Two places in a robot wrist need the same short shaft, 1,600 a year in all. It takes 8 N m from a mitre gear at one end to a belt pulley at the other, at up to 4,300 rpm. Distances run along it from the gears' common apex. The gear, 15 mm bore, sits from 20 to 40 mm, and its teeth push it away from the apex. After a 2 mm shim come ball bearings at 42 to 51 mm and 60 to 71 mm, both 15 mm bore, with a 15 mm oil seal between them. After another shim, the pulley occupies 73 to 100 mm and pulls sideways with about 210 N, as far out as 95 mm. A cover closes the space at 104.8 mm. Gear and pulley hubs are broached for 5 mm keys.

One 15 mm diameter serves all the seats, so gear, bearings and pulley thread on from one end in order. A 19.5 mm head at the apex end holds the gear, and a circlip beyond the pulley locks the stack. The shaft ends at 103 mm, 1.8 mm short of the cover.

Strength isn't critical: 8 N m gives 12 MPa of shear, and the belt about 18 MPa of bending at the outer bearing. The gear bends it more: 8 N m at its teeth's mean radius of 21.5 mm is about 370 N, which makes 28 MPa at the inner bearing. The seal sets the material. I turn the shaft from 42CrMo4, which can be induction-hardened under the lip and ground there. That track is 0.08 mm smaller than the bearing seats, so a bearing pushed over it doesn't score it. A groove beside the head lets the grinding wheel run out.

Two milled seats take 5 x 3 x 16 mm keys. The pulley fits either way round, so this one shaft serves two belt planes.

CAD program (CadQuery, mm):

```python
"""Cross shaft."""

import cadquery as cq

SEAT = 0.01  # interference of a bearing ring: k5 shaft, M6 bore
KEY_FIT = 0.02  # undersize of a keyseat, P9
BELT_FLOOR = -71
BEVEL_FRONT = 20
BEVEL_BACK = 40
SHIM = 2
CARTRIDGE_FROM, CARTRIDGE_TO = BEVEL_BACK + SHIM, -BELT_FLOOR
PULLEY_AT = CARTRIDGE_TO + SHIM
SHAFT_D = 15
BEVEL_BEARINGS = {"6002": (15, 32, 9), "6202": (15, 35, 11)}
TRACK_SUNK = 0.07  # the seals' tracks are hardened and plunge-ground, h11
CIRCLIP = (14.3, 1, 1.1, 21)  # DIN 471: groove, clip, groove's width, outside
KEY, KEY_SUNK, LONG_KEY = (5, 3), 1.9, 16  # DIN 6885-3
WRIST_PULLEY = (48, 11, 1)  # teeth, their width, the flange's thickness
CROSS_HUB = 15
CROSS_LENGTH = sum(WRIST_PULLEY[1:]) + CROSS_HUB


def keyseat(shaft, middle, length):
    """A round-ended cutter for a keyseat on the shaft's +X side."""
    width = KEY[0] - KEY_FIT
    return (
        cq.Workplane("YZ", origin=(shaft / 2 + 1, 0, middle))
        .slot2D(length - KEY[0] + width, width, 90)
        .extrude(-(KEY_SUNK + 1))
    )


def seal_web():
    """Where the web between a bevel shaft's bearings starts and ends."""
    near, far = BEVEL_BEARINGS.values()
    return CARTRIDGE_FROM + near[2], CARTRIDGE_TO - far[2]


BEVEL_KEY = (BEVEL_FRONT + BEVEL_BACK) / 2 + 1
CROSS_END = PULLEY_AT + CROSS_LENGTH


def make_cross_shaft():
    """Takes the drive from its mitre gear to its belt pulley; z runs from the gears' apex."""
    start, end = seal_web()
    seat, head = SHAFT_D + SEAT, SHAFT_D + 4.5
    track = SHAFT_D - TRACK_SUNK
    groove, groove_width = CIRCLIP[0], CIRCLIP[2]
    profile = [
        (0, BEVEL_FRONT - 3),
        # The head that a bevel gear bears on, and the grinding wheel's run-out
        (head, BEVEL_FRONT - 3),
        (head, BEVEL_FRONT),
        (groove, BEVEL_FRONT),
        (groove, BEVEL_FRONT + groove_width),
        (seat, BEVEL_FRONT + groove_width),
        # The seal's track lies under the bearing seats, so that a bearing passes without scoring it
        (seat, start),
        (track, start + 0.5),
        (track, end - 0.5),
        (seat, end),
        # The circlip groove behind the pulley
        (seat, CROSS_END),
        (groove, CROSS_END),
        (groove, CROSS_END + groove_width),
        (seat, CROSS_END + groove_width),
        (seat, CROSS_END + 3),
        (0, CROSS_END + 3),
    ]
    return (
        cq.Workplane("XZ")
        .polyline([(d / 2, z) for d, z in profile])
        .close()
        .revolve(360, (0, 0), (0, 1))
        .faces("<Z or >Z")
        .edges()
        .chamfer(0.5)
        .cut(keyseat(SHAFT_D, BEVEL_KEY, LONG_KEY))
        .cut(keyseat(SHAFT_D, PULLEY_AT + CROSS_LENGTH / 2, LONG_KEY))
    )


result = make_cross_shaft()
```
